Design the case that holds a frameless motor, the shaft's rear bearing and a brake inside a robot joint, 900 a year. With z from the joint housing's seat, positive towards the brake: the housing has a 110.2 mm bore in front of its seat, an 84 mm bore behind it and twelve M4 threads on a 102 mm circle, the first at 0°, with a 3.2 mm dowel hole at 105° on it. The stator, 70 mm across, lies at z 3.5 to 21.5 with windings to 27.7; its leads leave towards 180°. The bearing, 30 × 42 × 7, starts at z 30; a 66 mm brake mounts at z 39 with three M3 screws on a 60 mm circle. In front, a flange with a 70 mm spigot, 3 mm long, is clamped by the same M4 screws. The motor peaks at 3.5 N m and the brake holds 2 N m.

Stator, bearing and pilot must share one axis, which turning gives at once. I use hollow 6061 bar, since aluminium also carries the motor's heat away.

The stator is bonded into a 70.05 mm bore against a 1 mm shoulder. Over its 18 mm length the peak torque shears the glue by only about 0.03 MPa. The wall there is 3 mm. Beyond the shoulder the bore runs on as a pocket for the windings, with a 7 mm side hole for the leads.

The rear wall is 9 mm thick. It holds the bearing in a seat 0.3 mm longer than the ring, so the bonded ring can settle where the shaft puts it, and it gives the brake's M3 threads their depth.

A 6 mm flange with an 83.96 mm pilot locates the case in the housing. It has twelve clearance holes and a tight hole for a 3 mm dowel, so the leads always leave at 180°.

The model, in CadQuery:

```python
"""Large motor case. The joint housing's seat lies at z = -15."""

import cadquery as cq

SLIP = 0.02  # off the radius of a spigot
PRESS = 0.01  # on the radius of a pressed seat
RETAINED = 0.015  # on the radius of a seat that retaining compound fills
LEAD = 0.5  # lead-in chamfer
BREAK = 0.3  # broken edge
CLEAR = {2: 2.4, 2.5: 2.9, 3: 3.4, 4: 4.5, 5: 5.5, 6: 6.6, 8: 9}
BRAKE_SCREWS = (60, 180, 300)
BEARING_FLOAT = 0.3  # behind the bearings whose bonded outer rings take up the stack
CASE_DOWEL = (3, 10)


class Large:
    """J1 to J3."""
    seat_z, pilot_r = -15, 42  # ring that carries the drive
    dowel_turn = 105
    gear_r = 55  # size 25 hat reducer: 110 across, screws on 102
    bolt_d, bolt_r, bolt_count, bolt_start = 4, 51, 12, 0
    case_z, case_r, case_top, rear_z = -21, 38, 24, 15  # motor case
    stator_r, stack_z, stack, rim = 35, -11.5, 18, 2  # frameless motor 70 x 18
    lead_z, lead_hole = 10.5, 7  # where the motor's leads leave the case
    bearing = (30, 42, 7)
    brake_bolt_r, brake_bolt = 30, 3


j = Large
j.journal_r, j.bearing_r, j.bearing_h = j.bearing[0] / 2, j.bearing[1] / 2, j.bearing[2]
j.lip_r = j.bearing_r - (j.bearing_r - j.journal_r) / 3  # shoulders touch one ring only
j.stack_top = j.stack_z + j.stack


def motor_case_section(j):
    bore, shoulder, pilot = j.stator_r + 0.025, j.stator_r - j.rim / 2, j.pilot_r - SLIP
    bearing_top, bearing_seat = j.rear_z + j.bearing_h + BEARING_FLOAT, j.bearing_r + RETAINED
    return cq.Workplane("XZ").polyline([
        (bore, j.case_z + BREAK), (bore + BREAK, j.case_z),
        (j.gear_r - BREAK, j.case_z), (j.gear_r, j.case_z + BREAK),
        (j.gear_r, j.seat_z - LEAD), (j.gear_r - LEAD, j.seat_z),
        (pilot, j.seat_z),
        (pilot, j.seat_z + 4 - BREAK), (pilot - BREAK, j.seat_z + 4),
        (j.case_r, j.seat_z + 4),
        (j.case_r, j.case_top - LEAD), (j.case_r - LEAD, j.case_top),
        (j.lip_r + BREAK, j.case_top), (j.lip_r, j.case_top - BREAK),
        (j.lip_r, bearing_top), (bearing_seat, bearing_top),
        (bearing_seat, j.rear_z + BREAK), (bearing_seat + BREAK, j.rear_z),
        (shoulder, j.rear_z), (shoulder, j.stack_top), (bore, j.stack_top),
    ]).close()


seat = cq.Workplane("XY", origin=(0, 0, j.seat_z))
top = cq.Workplane("XY", origin=(0, 0, j.case_top))

case = (
    motor_case_section(j)
    .revolve(360, (0, 0, 0), (0, 1, 0))
    # The holes by which reducer, front flange and motor case are screwed to the housing.
    .copyWorkplane(seat)
    .polarArray(j.bolt_r, j.bolt_start, 360, j.bolt_count)
    .circle(CLEAR[j.bolt_d] / 2)
    .cutBlind(j.case_z - j.seat_z)
    .copyWorkplane(seat)
    .polarArray(j.bolt_r, j.dowel_turn, 360, 1)
    .circle(CASE_DOWEL[0] / 2 - PRESS)
    .cutBlind(j.case_z - j.seat_z)
    .copyWorkplane(top)
    .polarArray(j.brake_bolt_r, BRAKE_SCREWS[0], 360, len(BRAKE_SCREWS))
    .circle(j.brake_bolt / 2)
    .cutBlind(j.rear_z - j.case_top)
)

lead_way = (
    cq.Workplane("YZ", origin=(-j.case_r, 0, j.lead_z))
    .circle(j.lead_hole / 2)
    .extrude(j.case_r - j.stator_r + 3)
)
case = case.cut(lead_way)

result = case
```
